Design the handhold by which an 11 kg electric grill is lifted, one on each side, 60,000 a year.
- It sits on a flat, upright seat in the body's 3 mm wall. The seat is 52 mm high, 166 mm wide at the bottom and 138 mm at the top.
- Two 4.2 x 16 mm tapping screws come through the wall from inside, 45 mm either side of the centre line and 26 mm above the seat's lower edge.
- Each hand lifts 55 N, with the fingers hooked underneath.
- The edge of a plate at up to 240 °C lies 48 mm above the screws. The grip must stay comfortable to hold and must not soften.
- Fat and rain fall on it.

The hot plate overhead rules out the cheap thermoplastics, so the grip is compression-moulded phenolic, which also conducts little heat to the hand.

It is a bar 154 mm long at the seat, wide enough for four fingers, and stands 22 mm out. The top slopes from 19 mm above the screws at the wall to 5 mm at the front, so the hand stays low and fat runs off. The underside is nearly level for the fingers.

The bar is hollow, so it cures faster than a solid one, and open toward the seat, so it draws straight off its core. Its walls are 2.5 mm in the main, but the sloping top thickens from 2.1 mm at the seat to 3.5 mm at the front, and the ends, at the seat, from about 1.8 mm at the bottom to 3 mm at the top. Two columns 10 mm wide, which cure last, take the screws in 3.7 mm pilots, 15 mm deep for the 13 mm that reaches in.

Lifting at the front edge presses the top edge against the seat: 55 N x 22 / 19 = 64 N, or 32 N on each screw.

CAD program (FreeCAD, mm):

```python
"""Side grip."""

import math

import FreeCAD as App
import Part
from FreeCAD import Vector

GRIP_OUT = 22
GRIP_WALL = 2.5
GRIP_SCREW_X = 45


def rounded(corners, z):
    """A polygon of (x, y, radius)."""
    points = [Vector(x, y, z) for x, y, radius in corners]
    arcs = []
    for i, (x, y, radius) in enumerate(corners):
        corner = points[i]
        back = (points[i - 1] - corner).normalize()
        ahead = (points[(i + 1) % len(points)] - corner).normalize()
        half = back.getAngle(ahead) / 2
        reach = radius / math.tan(half)
        middle = (back + ahead).normalize() * (radius / math.sin(half) - radius)
        arcs.append(Part.Arc(corner + back * reach, corner + middle, corner + ahead * reach))

    edges = []
    for arc, following in zip(arcs, arcs[1:] + arcs[:1]):
        edges.append(arc.toShape())
        edges.append(Part.LineSegment(arc.EndPoint, following.StartPoint).toShape())
    return Part.Wire(edges)


def grip_body(inset=0):
    """A bar with a sloping top. The origin is on the seat, midway between the screws
    and 26 mm above the seat's lower edge; y points up and z away from the seat."""
    root = [(-77, -8, 3), (77, -8, 3), (69, 19, 5), (-69, 19, 5)]
    front = [(-73, -6, 3), (73, -6, 3), (70, 5, 4), (-70, 5, 4)]

    def shrunk(corners, z):
        return rounded([
            (x - inset * (1 if x > 0 else -1), y - inset * (1 if y > 0 else -1), r - inset * 0.8)
            for x, y, r in corners
        ], z)

    return Part.makeLoft([shrunk(root, 0), shrunk(front, GRIP_OUT - inset)], True, True)


def make_side_grip():
    grip = grip_body()
    grip = grip.makeFillet(2, [e for e in grip.Edges if e.BoundBox.ZMin > GRIP_OUT - 0.01])
    grip = grip.cut(grip_body(GRIP_WALL))
    for x in (-GRIP_SCREW_X, GRIP_SCREW_X):
        wide = 10 / 2
        narrow = wide - GRIP_OUT * math.tan(math.radians(1))
        profile = Part.makePolygon([
            Vector(x - narrow, -30, 0),
            Vector(x + narrow, -30, 0),
            Vector(x + wide, -30, GRIP_OUT),
            Vector(x - wide, -30, GRIP_OUT),
            Vector(x - narrow, -30, 0),
        ])
        rib = Part.Face(profile).extrude(Vector(0, 60, 0)).common(grip_body(1))
        pin = Part.makeCone(
            3.7 / 2, 3.7 / 2 - 15 * math.tan(math.radians(0.5)), 15, Vector(x, 0, 0)
        )
        grip = grip.fuse(rib).cut(pin)
    return grip.removeSplitter()


result = make_side_grip()
Part.show(result)
```
